A rotating brass sleeve at the back of a spray gun has to be held in its bore, yet come out for service. Your part does that from the gun's right side.

The aluminium body is 18 mm thick, with flat sides. The sleeve's bore, 13 mm across at this place, runs along its middle plane. Your part goes in square to the right side, on a line 5.2 mm below the bore's axis. On that line the bore is open from 5.1 to 12.9 mm below the surface; the rest is solid metal.

The sleeve has a cut-out 3.4 mm wide there. Its floor lies 1.77 mm above your line, and the sleeve turns past you by a quarter turn until a flat stops against you. Spring and air pressure push the sleeve sideways against you with 156 N at worst.

It should not work into the sleeve if overtightened, nor break through the left side. Thinner and paint mist. 20,000 a year.

Only a smooth, straight pin should touch the turning sleeve, so the thread stays near the surface and the rest is plain.

The pin is 3.15 mm across. That leaves 0.25 mm in the 3.4 mm cut-out and 0.2 mm under its floor, and lets the pin pass a hole drilled for an M4 thread. It reaches 15 mm deep: 2.1 mm into the far wall, and still short of the left side. With the near wall it rests on both sides of the bore, so the 156 N is shared by two sections: 156/(2 × 7.8) = 10 MPa in shear. Bending across the 7.8 mm opening asks more of it: with the whole push at the middle, 156 × 7.8/4 = 304 N mm on a section modulus of 3.07 mm³ gives 99 MPa, about half of the 205 MPa at which soft 304 yields.

The M4 thread is 3.8 mm long, which leaves 1.3 mm of plain pin in the near wall. The head, 7 mm across and 2.2 mm high, seats on the body and fixes the depth, so tightening cannot drive the pin further. A 1.2 mm slot takes a screwdriver.

It is cold-headed from 304 stainless wire with a rolled thread, then passivated.

The part in CadQuery (millimetres):

```python
"""Retaining screw."""

import cadquery as cq

RETAINER_PIN, RETAINER_L, RETAINER_HEAD, RETAINER_SLOT = 3.15, 15, (7, 2.2), (1.2, 1.1)  # its plain pin rests in both walls
RETAINER_THREAD = (4, -3.8)  # diameter, start

pin_r = RETAINER_PIN / 2
thread_r, thread_start = RETAINER_THREAD[0] / 2, RETAINER_THREAD[1]
head_r, head_h = RETAINER_HEAD[0] / 2, RETAINER_HEAD[1]

# The profile (radius, z) of the turned piece
RETAINING_SCREW = [
    (0, -RETAINER_L),
    (pin_r - 0.3, -RETAINER_L),
    (pin_r, -RETAINER_L + 0.3),
    (pin_r, thread_start),
    (thread_r - 0.4, thread_start),
    (thread_r, thread_start + 0.4),
    (thread_r, 0),
    (head_r, 0),
    (head_r, head_h - 0.5),
    (head_r - 0.5, head_h),
    (0, head_h),
]

width, depth = RETAINER_SLOT
slot = (
    cq.Workplane("XY")
    .workplane(offset=head_h - depth)
    .box(10, width, depth, centered=(True, True, False))
)

result = (
    cq.Workplane("XZ")
    .polyline(RETAINING_SCREW)
    .close()
    .revolve(360, (0, 0, 0), (0, 1, 0))
    .cut(slot)
)
```
